Design the bracket that carries the left side of a robot's nose and bumper from the front wall of its steel body. We need 100 a year.

Measure forward from the wall's outer face, sideways from the centre plane, and up from the ground.

- Wall: flat between heights 125 and 365 mm
- Nose sheet: its back is 210.5 mm forward; M5 screws at 177 mm sideways, heights 308 and 344
- Lower apron: its back is 180.5 mm forward; one M5 screw at 127 mm sideways, height 164
- Bumper arm: its inner face is 163 mm sideways; M8 bolts 44 and 72 mm forward, height 150
- The bumper may push straight back with 2 kN on this side alone
- The wall must also withstand 1 MPa from inside. It is held at 55 and 221 mm sideways; leave no free width over 110 mm
- Outdoors, wet

Three parts end at different distances and the wall needs a rib, so one upright web can serve all of them. I cut it from 4 mm S355 and weld its rear edge to the wall from height 132 to 355. Standing 159 to 163 mm from the centre plane, it leaves free widths of 104 and 58 mm. Bare S355 would rust in the wet, so the bracket is painted with the body after welding.

The web is a C. Its upper arm ends in a flange folded 38 mm outward for the nose, and its lower arm in a toe folded inward for the apron. Both have holes for M5 clinch nuts, since nobody can hold a nut behind the closed nose. The middle is cut away, which leaves a spine 40 mm deep along the wall.

The bumper bolts to the web's outer face close to the wall. There 2 kN shared by two bolts bears on the holes with 1,000 / (8 x 4) = 31 MPa.

The model, in CadQuery:

```python
"""Horn left. x runs from nose to tail, with the wall's outer face at x = -340; y is 0 on the centre plane and negative on the left; z is up from the ground."""

import cadquery as cq

CLEAR = {3: 3.4, 4: 4.5, 5: 5.5, 6: 6.6, 8: 9, 10: 11}  # ISO 273 clearance holes
CLINCH_HOLE = {4: 5.4, 5: 6.4, 6: 8.7}  # self-clinching nuts
SKIN = 1.5  # shell sheet
FACE_X = -552
FACE_SCREW_Y, FACE_SCREW_Z = 177, (344, 308)
BUMPER_Z = 150
APRON_X = -522
APRON_Z = (124, 178)
APRON_SCREW = (127, 164)
BOX_FRONT = -340
HORN_Y = 159
HORN_T = 4
HORN_R = HORN_T  # inside bend radius
HORN_TOP = (300, 355)
HORN_FOOT = (132, 188)
BUMPER_BOLTS = (-412, -384)

OUTER_R = HORN_R + HORN_T
TIP_X = FACE_X + SKIN  # front of the flange
TOE_X = APRON_X + SKIN  # front of the toe
tip_bend = TIP_X + OUTER_R  # where the web ends and the bends begin
toe_bend = TOE_X + OUTER_R
# the web's lower edge slopes up from the toe's top corner
slope = (HORN_FOOT[1] - APRON_Z[1]) / (BOX_FRONT - 70 - (TOE_X + HORN_T))
toe_top = APRON_Z[1] + HORN_R * slope

# web, with the bumper bolt holes
web = (
    cq.Workplane("XZ", origin=(0, -HORN_Y, 0))
    .polyline([
        (tip_bend, HORN_TOP[0]),
        (tip_bend, HORN_TOP[1]),
        (BOX_FRONT, HORN_TOP[1]),
        (BOX_FRONT, HORN_FOOT[0]),
        (toe_bend, HORN_FOOT[0]),
        (toe_bend, toe_top),
        (BOX_FRONT - 70, HORN_FOOT[1]),
        (BOX_FRONT - 40, HORN_FOOT[1] + 30),
        (BOX_FRONT - 40, HORN_TOP[0] - 30),
        (BOX_FRONT - 70, HORN_TOP[0]),
    ])
    .close()
    .pushPoints([(x, BUMPER_Z) for x in BUMPER_BOLTS])
    .circle(CLEAR[8] / 2)
    .extrude(HORN_T)
)

# flange and its bend, turned away from the centre plane
flange = (
    cq.Workplane("XY", origin=(0, 0, HORN_TOP[0]))
    .moveTo(TIP_X, -HORN_Y - 38)
    .lineTo(TIP_X, -HORN_Y - OUTER_R)
    .radiusArc((tip_bend, -HORN_Y), OUTER_R)
    .lineTo(tip_bend, -HORN_Y - HORN_T)
    .radiusArc((TIP_X + HORN_T, -HORN_Y - OUTER_R), -HORN_R)
    .lineTo(TIP_X + HORN_T, -HORN_Y - 38)
    .close()
    .extrude(HORN_TOP[1] - HORN_TOP[0])
)

# toe and its bend, turned towards the centre plane
toe_end = -(APRON_SCREW[0] - 12)
toe = (
    cq.Workplane("XY", origin=(0, 0, HORN_FOOT[0]))
    .moveTo(TOE_X, toe_end)
    .lineTo(TOE_X, -HORN_Y + HORN_R)
    .radiusArc((toe_bend, -HORN_Y - HORN_T), -OUTER_R)
    .lineTo(toe_bend, -HORN_Y)
    .radiusArc((TOE_X + HORN_T, -HORN_Y + HORN_R), HORN_R)
    .lineTo(TOE_X + HORN_T, toe_end)
    .close()
    .extrude(APRON_Z[1] - HORN_FOOT[0])
)

# clinch nut holes
face_holes = (
    cq.Workplane("YZ", origin=(TIP_X, 0, 0))
    .pushPoints([(-FACE_SCREW_Y, z) for z in FACE_SCREW_Z])
    .circle(CLINCH_HOLE[5] / 2)
    .extrude(HORN_T)
)
apron_hole = (
    cq.Workplane("YZ", origin=(TOE_X, 0, 0))
    .moveTo(-APRON_SCREW[0], APRON_SCREW[1])
    .circle(CLINCH_HOLE[5] / 2)
    .extrude(HORN_T)
)

result = web.union(flange).union(toe).cut(face_holes).cut(apron_hole)
```
